Inside the rotor of a levitated vacuum pump stands a column that holds its magnets, motor and upper touchdown bearing. Heights are from its seat on the base, which has a Ø150 bore and six M6 threads on Ø168.

The column's contents, Ø110, run from -2 to 170. Among them are three steel cores, Ø110.10 to Ø110.12, with keyways at 32, 84 and 136. The bearing, 50 x 80 x 16, ends at 190.2, under a ring with four M4 screws on Ø93. An axial magnet hangs at -16: spigot Ø110.04, four M4 on Ø120. Leads leave sideways just above it. An earth lead is held to the column's side by an M4 screw at -10, 70° round from the middle of their way out.

The rotor's inside is Ø216 from its lower rim at 10 up to 74, Ø176 from 86 to 148, Ø144 at 172 and Ø120 at 192. The rotor weighs 118 N and radiates heat. Coil heat must reach the base, and the cores must stay tight to 80 °C, where the pump trips. Traces of corrosive gas get in. 400 a year.

Holding steel cores in a warm tube is the hard part. I choose 6061-T6 because it conducts the coils' heat, though it grows more than steel. With a Ø110 JS7 bore the cores are 0.08 to 0.14 mm tight. Warming loosens them by 110 x 11.6e-6 = 0.0013 mm per K, so even the loosest fit is used up only near 84 °C, just above the trip.

For assembly the column is heated to 130 °C. Its bore opens by 0.29 mm and drops over the stacked cores. Three M5 set screws through the 10 mm wall enter the keyways and stop the cores turning.

The top tapers from Ø130 to Ø108 over 22 mm. A straight tube would hit the rotor, which is only Ø122 inside at that height. The bearing seat is 15.8 mm deep, so the bearing stands 0.2 mm proud and can be clamped.

A window 50 mm wide at the foot lets the leads out. The column is turned, milled at the window, drilled and plated in black nickel, which takes up the rotor's heat.

The model, in build123d:

```python
"""Column."""

from math import cos, radians, sin
from build123d import *

JOINT_Z = 228
CHANNEL_FLOOR = -76
ROOM_R = 75
COLUMN_TOP, COLUMN_R, COLUMN_T, COLUMN_CIRCLE, COLUMN_SCREWS = 342, 65, 10, 168, 6
RETAINER_CIRCLE = 93
YOKE_CIRCLE = 120
CORE_R = 55
SENSOR_H = 10
RADIAL_H = 28
MOTOR_H = 32
SHORT_GAP = 10
LONG_GAP = 22
EARTH_ANGLE = 70
UPPER_BEARING = (25, 40, 16)
BEARING_FIT, BEARING_PROUD = 0.015, 0.2  # the upper one sits in an N7 seat, and its retainer clamps it
COLUMN_Z = JOINT_Z + CHANNEL_FLOOR
UPPER_SENSOR_Z = COLUMN_TOP - 20 - SENSOR_H
UPPER_CORE_Z = UPPER_SENSOR_Z - SHORT_GAP - RADIAL_H
MOTOR_Z = UPPER_CORE_Z - LONG_GAP - MOTOR_H
LOWER_CORE_Z = MOTOR_Z - LONG_GAP - RADIAL_H
LOWER_SENSOR_Z = LOWER_CORE_Z - SHORT_GAP - SENSOR_H
FOOT_Z = LOWER_SENSOR_Z - 14
UP = (Align.CENTER, Align.CENTER, Align.MIN)
FLIP = Rot(180, 0, 0)


def polar(r, angle, z=0):
    return Vector(r * cos(radians(angle)), r * sin(radians(angle)), z)


def radial(r, angle, z):
    """A place on the side of the column, with its z pointing outward and its y up."""
    return Plane(polar(r, angle, z), polar(1, angle + 90), polar(1, angle)).location


def circle(d, n, z=0, start=0):
    return [Pos(polar(d / 2, start + k * 360 / n, z)) for k in range(n)]


def under(places):
    return [place * FLIP for place in places]


def turned(*points, mode=Mode.ADD):
    """Revolves an outline of (radius, z) or (radius, z, fillet) about z."""
    with BuildSketch(Plane.XZ) as outline:
        Polygon(*[p[:2] for p in points], align=None)
        for r, z, radius in (p for p in points if len(p) == 3):
            fillet(outline.vertices().sort_by_distance((r, z, 0))[0], radius)
    revolve(outline.sketch, Axis.Z, mode=mode)


def drill(places, d, depth):
    """Holes that run down the -z of each place."""
    with Locations(*places):
        Cylinder(d / 2, depth, align=(Align.CENTER, Align.CENTER, Align.MAX), mode=Mode.SUBTRACT)


KEY_HOLES = [radial(COLUMN_R, 180, z + h / 2 - COLUMN_Z) for z, h in ((UPPER_CORE_Z, RADIAL_H), (MOTOR_Z, MOTOR_H), (LOWER_CORE_Z, RADIAL_H))]
EARTH_HOLE = radial(COLUMN_R, EARTH_ANGLE, FOOT_Z + 6 - COLUMN_Z)

top, foot, roof = (z - COLUMN_Z for z in (COLUMN_TOP, FOOT_Z, UPPER_SENSOR_Z + SENSOR_H))
seat_r, seat = UPPER_BEARING[1] - BEARING_FIT, UPPER_BEARING[2] - BEARING_PROUD
with BuildPart() as piece:
    turned((CORE_R, foot), (COLUMN_R, foot), (COLUMN_R, -4), (ROOM_R - 0.08, -4), (ROOM_R - 0.08, 0), (92, 0), (92, COLUMN_T),
           (COLUMN_R, COLUMN_T, 3), (COLUMN_R, top - 22), (54, top), (seat_r, top), (seat_r, top - seat), (36, top - seat), (36, roof), (CORE_R, roof))
    with Locations((CORE_R, 0, foot)):  # window for the leads
        Box(30, 50, 11, align=UP, mode=Mode.SUBTRACT)
    drill(circle(COLUMN_CIRCLE, COLUMN_SCREWS, COLUMN_T, 30), 6.6, COLUMN_T)
    drill(circle(RETAINER_CIRCLE, 4, top, 45), 4, 12)
    drill(under(circle(YOKE_CIRCLE, 4, foot, 45)), 4, 12)
    drill(KEY_HOLES, 5, 12)
    drill([EARTH_HOLE], 4, 12)

result = piece.part
```
